- Closes the sloped top of an instrument's rear housing, over a circuit board and optics. Service staff remove it.
- Datum: y back from the rear face of an upright bulkhead, z from the bench, x from the centre plane.
- The bulkhead rises to z 378 across the whole width.
- The housing is 424 mm wide. Flanges 16 mm wide run along both sides: level at z 351.5, then falling at 45° along y + z = 418.4.
- Its back wall has its outer face at y 131 and its upper edge at z 286. Rubber bumpers on that wall reach up to z 229.
- M3 nuts sit in the flanges at x ±203: at y 10 on the level part, and at y 89 and 111 on the slope.
- Spilt liquid and 70% ethanol wipes reach the top.
- 400 are needed a year.

The housing already has side flanges with nuts, so the lid can be a single folded strip without sides of its own. It is 1.5 mm steel DC01, laser-cut, bent and powder coated. Three bends with one inside radius of 1.5 mm need only one set of tools.

The strip is 424 mm wide, flush with the housing. It runs level, falls at 45° and then drops down the back wall to z 233. There it laps the wall by 53 mm, so liquid running off the slope passes the joint on the outside. The lap ends 4 mm above the bumpers.

At the front the sheet turns up 7 mm against the bulkhead. Liquid standing on the lid would have to rise that far to enter the joint. The turned-up edge alone would not keep out liquid running down the bulkhead: 18 mm of the bulkhead's face stand above the turned-up edge, and the joint behind that edge is open at the top, over the circuit board. So once the lid is screwed down, a 3 mm bead of neutral-cure silicone, laid on the edge and against the bulkhead, closes this joint along all 424 mm. Service staff cut the bead to remove the lid and lay a new one afterwards.

Six 3.4 mm holes take M3 screws from outside. Four are on the slope, where they also hold the rear lap in place, so the back needs no screws.

The model, in CadQuery:

```python
"""Rear lid. The bulkhead's rear face, the brief's y 0, lies at y 336 (COVER_DEPTH) here; x and z are as in the brief."""

import cadquery as cq

X, Y, Z = cq.Vector(1, 0, 0), cq.Vector(0, 1, 0), cq.Vector(0, 0, 1)
SIDES = (-1, 1)
CLEAR = {2.5: 2.9, 3: 3.4, 4: 4.5, 5: 5.5}  # clearance holes
COVER_DEPTH = 336
SKIN = 1.5
REAR_HALF, REAR_Y, REAR_TOP, REAR_SLOPE, REAR_LIP_Z = 212, 467, 353, 65, 233

SLOPE_AT = cq.Plane((0, REAR_Y + SKIN - REAR_SLOPE, REAR_TOP), X, Y + Z)  # its y runs down the slope


def strip(corners, start, end, t=SKIN):
    """Bent sheet: corners are those of its outer face, anticlockwise; the inside radius is t."""
    outer = [cq.Vector(*p) for p in corners]
    left = [Z.cross(b - a).normalized() for a, b in zip(outer, outer[1:])]
    inner = [p + (a + b) * (t / (1 + a.dot(b))) for p, a, b in zip(outer, left[:1] + left, left + left[-1:])]
    sheet = cq.Workplane("YZ", origin=(start, 0, 0)).polyline(outer + inner[::-1]).close().extrude(end - start)
    for side, r in ((outer, 2 * t), (inner, t)):
        for p in side[1:-1]:
            bend = cq.selectors.NearestToPointSelector(((start + end) / 2, p.x, p.y))
            sheet = sheet.edges("|X").edges(bend).fillet(r)
    return sheet


back = REAR_Y + SKIN
lid = strip(
    [(back, REAR_LIP_Z), (back, REAR_TOP - REAR_SLOPE), (back - REAR_SLOPE, REAR_TOP), (COVER_DEPTH + 12, REAR_TOP)],
    -REAR_HALF,
    REAR_HALF,
).union(
    strip(
        # the bead of silicone that seals this edge to the bulkhead is left off
        [(COVER_DEPTH, REAR_TOP + 7), (COVER_DEPTH, REAR_TOP - SKIN), (COVER_DEPTH + 20, REAR_TOP - SKIN)],
        -REAR_HALF,
        REAR_HALF,
    )
)

top_holes = (
    cq.Workplane("XY", origin=(0, 0, REAR_TOP))
    .pushPoints([(s * 203, 346) for s in SIDES])
    .circle(CLEAR[3] / 2)
    .extrude(-SKIN)
)
slope_holes = (
    cq.Workplane(SLOPE_AT)
    .pushPoints([(s * 203, y) for s in SIDES for y in (32, 63)])
    .circle(CLEAR[3] / 2)
    .extrude(-SKIN)
)

result = lid.cut(top_holes).cut(slope_holes)
```
